The servo's top needs a coloured badge that marks the product and lasts a season of racing.
- It goes on a flat resin pad. Measured from the output axis toward the motor, angle marks end at 7.8 mm and must stay visible.
- From there the flat is 11.2 mm wide up to 16.7 mm, then narrows evenly to a nose about 1 mm wide at 20 mm.
- A recess 0.2 mm deep will be cut to the badge's outline, with 0.1 mm of play.
- Fingers, tools and cleaning cloths rub over it, so its edge must not lift.
- It is put on by hand, after the case is closed.

A shield fills a pad that ends in a point, and its shape shows the worker which way round it goes. It is 10.2 mm wide. Its back edge is 8.4 mm from the output axis, which leaves the angle marks clear. The sides run straight to 16.0 mm and meet in a rounded point near 19.0 mm, about parallel to the pad's edges.

I use self-adhesive polyester film, cut on a steel-rule die, which suits a simple outline without holes. The corners are rounded to 0.6 mm, because sharp ones lift first.

The badge is 0.175 mm thick, which is 0.125 mm of film and 0.05 mm of adhesive. A steel-rule die leaves its upper edge square, and at 0.3 mm that edge would stand 0.1 mm above the recess, where cloths and fingers would catch on it. At 0.175 mm it lies 0.025 mm below the pad's face, where a square edge is out of reach, and the wall of the recess shields the glue line.

The part in OpenSCAD (millimetres):

```openscad
// Top label. The output axis is at y = 7.6, the motor lies toward -y, and the adhesive side is at z = 0.

$fn = 96;

label_width = 10.2;
label_back = -0.8;
label_knee = -8.4;
label_tip = -11.5;
label_r = 0.6;
label_t = 0.175;  // film 0.125 and adhesive 0.05, which together lie below the face of the 0.2 recess

module shield_outline() {
    half = label_width / 2;
    offset(r = label_r)
        offset(delta = -label_r)
            polygon([
                [-half, label_back],
                [-half, label_knee],
                [0, label_tip],
                [half, label_knee],
                [half, label_back]
            ]);
}

module label() {
    linear_extrude(height = label_t)
        shield_outline();
}

label();
```
